- Catches one side of a crane rail's head when the crane jumps. Datum: the rail's middle plane, level with the hanger's lower edge.
- Hanger: flat face 8 mm outward. Two M10 screws, ±15 mm along the rail and 10 mm up, enter from this claw's outer side and thread into the opposite claw. Two 8 mm dowels stand out 7 mm, at ±22 mm and 22 mm up.
- Rail head: 50.8 mm wide, top 4.3 mm below datum. Underside 31.3 mm below at the middle, rising 13° outward. Web 10.7 mm.
- Joint steps: 2 mm, sideways and in height. Rail dry.
- Rail fastenings reach to 43 mm below datum; the frame begins 37 mm above.
- Lift before catching: 8 mm at most.
- Load: 20 kN down with 10 kN outward.
- 250 a year.

The toe has little height: it starts 5 mm under the head and ends 39 mm below datum, 4 mm over the fastenings. It is 10.2 mm thick at the root and 60 mm long, so 20 kN × 10 mm / 1,040 mm³ = 192 MPa before the notch. For the toe alone C45 would do, milled from bar and tempered.

The flank stands 29.5 mm out, 4.1 mm from the head. The toe slopes 13° and reaches in to 15.5 mm, overlapping the head by 9.9 mm. Its R4 root lies 3 mm behind the flank, so the head's edge always lands on the flat. Ramps at both ends, 3 mm deep over 17 mm, take the side steps.

The dowel holes are 8.2 mm, so the claw slides on by hand. Two 18 mm recesses seat the screw heads and leave 24 of 60 mm in the outer part of the neck. That is the weakest place, estimated at 400 MPa, and tempered C45 of this thickness yields at about 370. In C45 the neck is thus 8% over its yield at full load. Before the claw is made, its steel must change to 42CrMo4, milled from bar and tempered, which yields at about 650.

The model, in build123d:

```python
"""Bored claw."""

from math import radians, tan
from build123d import *

RAIL_HEIGHT = 93.7
RAIL_HEAD_DEPTH = 27
RAIL_SLOPE = 13
LEAD_IN = 0.5
HANGER_THICKNESS = 16
HANGER_Z = 98
CLAW_LENGTH = 60
CLAW_SPAN = 99
CLAW_RISE = 32
CLAW_DROP = 39
CLAW_KNEE = 2
CLAW_KNEE_R = 10
CLAW_SHOULDER_ANGLE = 45
CLAW_HEEL = 8
CLAW_HEEL_R = 6
THROAT = 59
THROAT_R = 8
TOE_GAP = 31
RELIEF_DEPTH = 3  # the toe's root lies behind the flank, so that the rail's edge lands on the flat wherever it runs
RELIEF_HEIGHT = 8.5
RELIEF_R = 4
RELIEF_ANGLE = 30  # of its upper wall
FREE_LIFT = 5  # the crane jumps this far before the toes catch; 4 with the rail against a flank
CLAW_CHAMFER = 1.5  # round both ends of the throat
RAMP_DEPTH = 3  # the lead-in at each end of the flank takes a joint's side step
RAMP_ANGLE = 10  # the hanger slides across the rail; this is flat enough to push it aside on a dry rail without locking it
RAMP_LENGTH = RAMP_DEPTH / tan(radians(RAMP_ANGLE))
RAMP_TOP = -5
SCREW_PITCH = 30
SCREW_RISE = 10
SCREW_HOLE = 11
SCREW_RECESS = 18
SCREW_SEAT = 27  # from the rail's middle
DOWEL_PITCH = 44
DOWEL_RISE = 22
DOWEL_HOLE = 8.2
DOWEL_DEPTH = 8
SCREW_D = 10


def pair(pitch, y=0):
    """Two places, a pitch apart along X."""
    return [(-pitch / 2, y), (pitch / 2, y)]


def nearest(shapes, *point):
    return shapes.sort_by_distance(Vector(*point))[0]


def head_underside(y):
    """Height of the rail head's underside, y from the rail's middle."""
    return RAIL_HEIGHT - RAIL_HEAD_DEPTH + y * tan(radians(RAIL_SLOPE))


def toe_top(y):
    """Height of the toe's catching face above the hanger's lower edge."""
    return head_underside(y) - FREE_LIFT - HANGER_Z


CLAW_SHOULDER = CLAW_SPAN / 2 - (CLAW_RISE + CLAW_KNEE) * tan(radians(CLAW_SHOULDER_ANGLE))
FLANK = THROAT / 2
RELIEF_FLOOR = FLANK + RELIEF_DEPTH
RELIEF_TOP = toe_top(FLANK) + RELIEF_HEIGHT
CLAW_BACK = [
    (HANGER_THICKNESS / 2, CLAW_RISE, 0),
    (CLAW_SHOULDER, CLAW_RISE, 0),
    (CLAW_SPAN / 2, -CLAW_KNEE, CLAW_KNEE_R),
    (CLAW_SPAN / 2, CLAW_HEEL - CLAW_DROP, CLAW_HEEL_R),
    (CLAW_SPAN / 2 - CLAW_HEEL, -CLAW_DROP, CLAW_HEEL_R),
]
CLAW_TOE = [(TOE_GAP / 2, -CLAW_DROP, 0), (TOE_GAP / 2, toe_top(TOE_GAP / 2), 0)]
CLAW_RELIEF = [
    (RELIEF_FLOOR, toe_top(RELIEF_FLOOR), RELIEF_R),
    (RELIEF_FLOOR, RELIEF_TOP - RELIEF_DEPTH * tan(radians(RELIEF_ANGLE)), RELIEF_R),
    (FLANK, RELIEF_TOP, 0),
]
CLAW_ROOF = [(FLANK, 0, THROAT_R), (HANGER_THICKNESS / 2, 0, 0)]
CLAW_THROAT = CLAW_TOE + CLAW_RELIEF + CLAW_ROOF
tapped = False

corners = CLAW_BACK + CLAW_THROAT
joint_face = Plane.XZ.offset(-HANGER_THICKNESS / 2)
with BuildPart() as hook:
    with BuildSketch(Plane.YZ) as profile:
        Polygon(*[(y, z) for y, z, _ in reversed(corners)], align=None)
        for y, z, radius in corners:
            if radius:
                fillet(nearest(profile.vertices(), y, z), radius)
    extrude(amount=CLAW_LENGTH / 2, both=True)
    ends = hook.edges().group_by(Axis.X)
    chamfer([e for e in ends[0] + ends[-1] if e.center().Y < RELIEF_FLOOR + LEAD_IN and LEAD_IN - CLAW_DROP < e.center().Z < LEAD_IN], CLAW_CHAMFER)

    # A ramp at both ends of the flank leads over rail joints; it runs out into the relief
    ramp_height = RAMP_TOP - toe_top(FLANK) - RELIEF_R
    for end in (-1, 1):
        foot = Plane((end * (CLAW_LENGTH / 2 - RAMP_LENGTH), FLANK, RAMP_TOP), x_dir=(0, 0, 1), z_dir=(RAMP_LENGTH, end * RAMP_DEPTH, 0))
        with BuildSketch(foot) as ramp:
            Rectangle(ramp_height, 2 * RELIEF_R, align=(Align.MAX, Align.MIN))
            fillet(nearest(ramp.vertices(), 0, 0), RELIEF_R)
        extrude(amount=end * CLAW_LENGTH / 2, mode=Mode.SUBTRACT)

    screw_hole = SCREW_D if tapped else SCREW_HOLE
    with Locations(joint_face), Locations(*pair(SCREW_PITCH, SCREW_RISE)):
        CounterSinkHole(screw_hole / 2, screw_hole / 2 + LEAD_IN, counter_sink_angle=90)
    with Locations(joint_face), Locations(*pair(DOWEL_PITCH, DOWEL_RISE)):
        CounterSinkHole(DOWEL_HOLE / 2, DOWEL_HOLE / 2 + LEAD_IN, DOWEL_DEPTH, counter_sink_angle=90)
    if not tapped:
        with BuildSketch(Plane.XZ.offset(-SCREW_SEAT)):
            with Locations(*pair(SCREW_PITCH, SCREW_RISE)):
                Circle(SCREW_RECESS / 2)
        extrude(amount=-CLAW_SPAN / 2, mode=Mode.SUBTRACT)

result = hook.part
```
